- Four of these carry the top plate of a robot's floor stand; 4,000 a year.
- Ends: meet a foot plate below and the top plate above, 418 mm apart.
- Sides: rails 80 mm wide and 100 mm high meet two neighbouring faces, at two heights.
- Leg centres stand 380 mm apart in a square.
- Loads: the robot twists the top with 700 N m and tilts it with 1.5 kN m.
- The robot reaches 1,444 mm, so sway in the stand shows at the tool.
- Used indoors.

Strength hardly matters here. Tilting toward a corner puts about 1.5 / 0.537 = 2.8 kN on a leg, or 1.9 MPa. Stiffness does matter. The twist pushes each leg sideways with 700 / 0.269 / 4 = 650 N. Taken as a plain cantilever, a 100 × 100 × 4 mm hollow section gives 0.03 mm, or 0.18 mm at the tool, and the rails reduce that. A 60 mm tube of the same wall would sway five times as far.

The 100 mm width also suits the rails: with 8 mm corners, 84 mm of each face is flat, so an 80 mm rail seats fully.

The leg is S235 section sawn square to 418 mm, with no other shaping. The weld closes both ends, so a 5 mm hole halfway up one face lets hot air out.

CAD program (OpenSCAD, mm):

```openscad
// Pedestal leg.

$fn = 96;

PEDESTAL_H = 450;
TOP_T = 20;
LEG = 100;
TUBE_WALL = 4;
TUBE_CORNER = 8;
FOOT_T = 12;
LEG_L = PEDESTAL_H - TOP_T - FOOT_T;

width = LEG;
height = LEG;
length = LEG_L;

module rounded_rectangle(w, h, r) {
    offset(r = r)
        square([w - 2 * r, h - 2 * r], center = true);
}

module tube() {
    difference() {
        linear_extrude(height = length)
            difference() {
                rounded_rectangle(width, height, TUBE_CORNER);
                rounded_rectangle(width - 2 * TUBE_WALL, height - 2 * TUBE_WALL, TUBE_CORNER - TUBE_WALL);
            }

        // vent for welding
        translate([0, 0, length / 2])
            rotate([90, 0, 0])  // heights run toward -y
                cylinder(d = 5, h = height);
    }
}

tube();
```
